We need the large gear that passes the waist motor's torque to the hollow input of the robot's J1 reducer. Take the input's mounting face as z = 0. On it stand a 91.96 mm spigot, 6 mm high, and six M6 threads, 12 mm deep, on a 108 mm circle; the face is 124 mm across.

The motor's pinion has 20 teeth, module 2.5, 20°, 112.5 mm from the axis, with teeth from z = −1 to 23. A fixed 70 mm cable sleeve passes up the middle. The greased chamber has a radius of 95 mm and a ceiling at z = 25.

Peak torque is 70 N m in both directions, at up to 1,290 rpm. Our shop can't grind tooth flanks. 300 a year.

Centre distance and pinion settle the teeth: 2 × 112.5 / 2.5 − 20 = 70. The tip circle is 180 mm, which leaves 5 mm to the chamber wall.

At 70 N m the teeth carry 70 / 0.0875 = 800 N. Over a 20 mm face that is 40 N/mm, modest for case-hardened 16MnCr5. The face lies wholly within the pinion's 24 mm, so small height errors don't shorten the contact.

The blank is turned, drilled, hobbed and hardened. As the flanks can't be ground afterwards, the teeth are cut 0.1 mm thin to give backlash for distortion. The bore can be ground, to 92 mm: it centres the gear on the spigot and clears the sleeve by 11 mm all round.

Six M6 screws clamp it. Their heads are sunk 8 mm, below the top face, and 12 mm of metal remains under them.

The part in build123d (millimetres):

```python
"""J1 centre gear."""

import math
from typing import NamedTuple
from build123d import *

LEAD_IN = 0.5
DRILL_POINT = 140
FINE_PITCH = {18: 1, 20: 1.5, 33: 1}
PITCH = {3: 0.5, 4: 0.7, 5: 0.8, 6: 1, 8: 1.25, 10: 1.5, 12: 1.75, **FINE_PITCH}
TAP_DRILL = {3: 2.5, 4: 3.3, 5: 4.2, 6: 5, 8: 6.8, 10: 8.5, 12: 10.2, 20: 18.5}
CLEARANCE = {3: 3.4, 4: 4.5, 5: 5.5, 6: 6.6, 8: 9, 10: 11, 12: 13.5, 16: 18}
COUNTERBORE = {3: 6.5, 4: 8, 5: 9.5, 6: 11, 8: 14.5, 10: 17.5, 12: 20}
WAYS = {"+X": Vector(1, 0, 0), "-X": Vector(-1, 0, 0), "+Y": Vector(0, 1, 0), "-Y": Vector(0, -1, 0), "+Z": Vector(0, 0, 1), "-Z": Vector(0, 0, -1)}


def spot(way, level, u=0, v=0):
    return {"X": Vector(level, u, v), "Y": Vector(u, level, v), "Z": Vector(u, v, level)}[way[-1]]


def across(way, level):
    return {"X": Plane.YZ.offset(level), "Y": Plane.XZ.offset(-level), "Z": Plane.XY.offset(level)}[way[-1]]


def sense(way):
    return 1 if way[0] == "+" else -1


def opposite(way):
    return ("-" if way[0] == "+" else "+") + way[1]


def place(way, level, u=0, v=0, turn=0):
    """Where a piece stands whose own z points that way; turn counts from u toward v."""
    return Plane(spot(way, level, u, v), x_dir=spot(way, 0, *polar(1, turn)), z_dir=WAYS[way]).location


def polar(radius, angle, centre=(0, 0)):
    return centre[0] + radius * math.cos(math.radians(angle)), centre[1] + radius * math.sin(math.radians(angle))


def bearing_to(a, b):
    return math.degrees(math.atan2(b[1] - a[1], b[0] - a[0]))


def circle_of(diameter, count, first=0, centre=(0, 0)):
    return [polar(diameter / 2, first + k * 360 / count, centre) for k in range(count)]


def corners(outline):
    """For each circle: where the outline meets it, the middle of its arc, and where it leaves."""
    normals = [bearing_to(a, b) - math.degrees(math.acos((a[2] - b[2]) / math.dist(a[:2], b[:2]))) for a, b in zip(outline, outline[1:] + outline[:1])]
    out = []
    for (u, v, r), first, last in zip(outline, normals[-1:] + normals, normals):
        sweep = (last - first) % 360 if r > 0 else -((first - last) % 360)
        out.append([polar(r, first + sweep * f, (u, v)) for f in (0, 0.5, 1)])
    return out


def sketch(outline, way="Z", level=0):
    if len(outline) == 1:
        u, v, r = outline[0]
        return Face(Wire.make_circle(r, across(way, level).shift_origin(spot(way, level, u, v))))
    arcs = [[spot(way, level, *p) for p in arc] for arc in corners(outline)]
    edges = []
    for (_, _, r), arc, following in zip(outline, arcs, arcs[1:] + arcs[:1]):
        edges += [Edge.make_three_point_arc(*arc)] if r else []
        edges.append(Edge.make_line(arc[2], following[0]))
    return Face(Wire(edges))


def pad(outline, way, start, end, mode=Mode.ADD):
    extrude(sketch(outline, way, start), abs(end - start), dir=spot(way, end - start).normalized(), mode=mode)


def cut(outline, way, start, end):
    pad(outline, way, start, end, Mode.SUBTRACT)


def half_section(points):
    """The face to revolve about z, from (radius, z) or (radius, z, fillet)."""
    face = Face(Wire.make_polygon([(p[0], 0, p[1]) for p in points]))
    for r, z, radius in (p for p in points if len(p) == 3):
        face = face.fillet_2d(radius, [face.vertices().sort_by_distance((r, 0, z))[0]])
    return face


def spun(points, way="+Z", centre=(0, 0)):
    return Solid.revolve(half_section(points), 360, Axis.Z).moved(place(way, 0, *centre))


class Holes(NamedTuple):
    """Like holes: drilled, flat (flat-bottomed), reamed, bored, or deep (bored at the end of a wider hole, which leads in); tapped if they have a thread."""
    way: str
    level: float
    points: list
    diameter: float
    depth: float
    kind: str = "drilled"
    thread: float = 0
    thread_depth: float = 0
    countersink: float = 0

    def solids(self):
        r = self.diameter / 2
        point = 0 if self.kind in ("flat", "bored", "deep") else r / math.tan(math.radians(DRILL_POINT / 2))
        mouth = [(r, -LEAD_IN), (r + LEAD_IN, 0)] if self.kind == "bored" else [(r, 0)]
        if self.thread:
            mouth = [(r, -self.thread_depth), (self.thread / 2, -self.thread_depth), (self.thread / 2, 0)]
        if self.countersink:
            mouth = [(r, r - self.countersink / 2), (self.countersink / 2, 0)]
        hole = spun([(0, 0), (0, -self.depth - point), (r, -self.depth), *mouth])
        return [hole.moved(place(self.way, self.level, *p)) for p in self.points]


def tapped(way, level, points, size, engaged):
    thread_depth = math.ceil(engaged + 2 * PITCH[size])
    return Holes(way, level, points, TAP_DRILL[size], thread_depth + math.ceil(3.2 * PITCH[size]) / 2, thread=size, thread_depth=thread_depth)


class Bolts(NamedTuple):
    """Screws across the joint at "face"; their heads lie "grip" from it, that way."""
    way: str
    face: float
    points: list
    size: int
    length: float
    grip: float
    standard: str = "ISO4762"

    def level(self, height):
        return self.face + sense(self.way) * height

    def tapped(self, through=0):
        return tapped(self.way, self.face, self.points, self.size, through or self.length - self.grip)

    def clear(self):
        return Holes(self.way, self.level(self.grip), self.points, CLEARANCE[self.size], self.grip + 0.5)

    def clear_from_joint(self):
        return Holes(opposite(self.way), self.face, self.points, CLEARANCE[self.size], self.grip + 0.5)

    def sunk(self, thickness):
        return [Holes(self.way, self.level(thickness), self.points, COUNTERBORE[self.size], thickness - self.grip, "flat"), self.clear()]

    def places(self):
        return [place(self.way, self.level(self.grip), *p) for p in self.points]


def machine(features):
    for feature in features:
        add(feature.solids(), mode=Mode.SUBTRACT)


class Turning(NamedTuple):
    """A round piece on z = 0: steps of (diameter, up to z), outside and inside. A nose is the radius of both edges on z = 0.
    A flare is (diameter, length): over that length, this step widens as a cone to its wider neighbour."""
    outside: list
    inside: list = ()
    chamfer: float = LEAD_IN
    nose: float = 0
    flare: tuple = (0, 0)

    @property
    def length(self):
        return self.outside[-1][1]

    def contour(self, steps, out):
        """(radius, z) along the steps, with a lead-in on every edge that stands proud as seen from its end."""
        points, start, c = [], 0, self.chamfer
        for k, (d, end) in enumerate(steps):
            r = d / 2
            before, after = (all(out * (d - other) > 3 * c for other, _ in others) for others in (steps[:k], steps[k + 1:]))
            ahead, behind = (self.flare[1] * (d == self.flare[0] and any(other > d for other, _ in near)) for near in (steps[k - 1:k], steps[k + 1:k + 2]))
            points += [(r - out * c, start), (r, start + c)] if before and c else [(r, start + ahead)]
            points += [(r, end - c), (r - out * c, end)] if after and c else [(r, end - behind)]
            start = end
        return points

    def section(self):
        outside, inside = self.contour(self.outside, 1), self.contour(self.inside, -1) or [(0, 0), (0, self.length)]
        if self.nose:
            outside, inside = ([(side[1][0], 0, self.nose), *side[2:]] for side in (outside, inside))
        return half_section(outside + inside[::-1])


class Gear(NamedTuple):
    """Involute spur teeth, 20 degrees, from z = start to end, with a tooth on +x."""
    # The shop has no gear grinder: the flanks stay as hobbed and hardened, with backlash for it
    module: float
    teeth: int
    start: float
    end: float
    shift: float = 0

    @property
    def tip(self):
        return self.module * (self.teeth + 2 + 2 * self.shift)

    @property
    def backlash(self):
        return 0.04 * self.module

    def gaps(self):
        """The ring that the hob takes away."""
        pitch, angle = self.module * self.teeth / 2, math.radians(20)
        base, tip, root = pitch * math.cos(angle), self.tip / 2 + 0.1, self.tip / 2 - 2.25 * self.module
        thickness = self.module * (math.pi / 2 + 2 * self.shift * math.tan(angle)) - self.backlash
        foot = max(base, root)

        def flank(r, tooth, side):
            roll = math.acos(min(base / r, 1))
            half = thickness / (2 * pitch) + math.tan(angle) - angle - math.tan(roll) + roll
            return Vector(*polar(r, tooth * 360 / self.teeth + side * math.degrees(half)), self.start)

        edges = []
        for k in range(self.teeth):
            for side in (-1, 1):
                edges.append(Edge.make_three_point_arc(*(flank(r, k, side) for r in (foot, (foot + tip) / 2, tip))))
                edges += [Edge.make_line(flank(root, k, side), flank(foot, k, side))] if root < foot else []
            edges += [Edge.make_line(flank(tip, k, -1), flank(tip, k, 1)), Edge.make_line(flank(root, k, 1), flank(root, k + 1, -1))]
        return Face(Wire.make_circle(tip + 1, Plane.XY.offset(self.start)), [Wire(edges)])

    def meshed(self, centre, mate, mate_centre, mate_turn):
        """The angle at which this gear stands in mesh with its mate."""
        line = bearing_to(mate_centre, centre)
        return line + 180 + (180 - (mate_turn - line) * mate.teeth) / self.teeth


J1_GEAR_TEETH = Gear(2.5, 70, 0, 20)
J1_GEAR = Turning([(J1_GEAR_TEETH.tip, 20)], [(92, 20)])
J1_GEAR_BOLTS = Bolts("+Z", 0, circle_of(108, 6), 6, 20, 12)
J1_GEAR_CUTS = J1_GEAR_BOLTS.sunk(J1_GEAR.length)
STROKE = 110
PISTON_LENGTH = 12
GASKET_GAP = 1.6
LAYERS = {"adapter": 10, "port plate": 21, "port gasket": GASKET_GAP, "seat plate": 3, "seat": GASKET_GAP, "middle plate": 16, "middle gasket": GASKET_GAP,
          "lower barrel": STROKE + PISTON_LENGTH + 1, "nose gasket": GASKET_GAP, "nose plate": 42, "seal plate": 2}


def through(layer, points, diameter, kind="drilled"):
    return Holes("+Z", LAYERS[layer], points, diameter, LAYERS[layer] + 0.5, kind)


def point(frame, *at):
    return [round(v, 3) for v in (frame * Pos(*at)).position]


def heading(frame, *way):
    return [round(v, 6) for v in ((frame * Pos(*way)).position - frame.position).normalized()]


def end(on, by, frame, at, out, row=None, **words):
    return {"on": on, "by": by, "at": point(frame, *at), "out": heading(frame, *WAYS[out]), **({"row": heading(frame, *WAYS[row])} if row else {}), **words}


turning = J1_GEAR
features = J1_GEAR_CUTS
gear = J1_GEAR_TEETH
key = None

with BuildPart() as piece:
    revolve(turning.section(), Axis.Z)
    if gear:
        extrude(gear.gaps(), gear.end - gear.start, dir=(0, 0, 1), mode=Mode.SUBTRACT)
    if key:
        cut(key.keyway(), "Z", 0, turning.length)
    machine(features)

result = piece.part
```
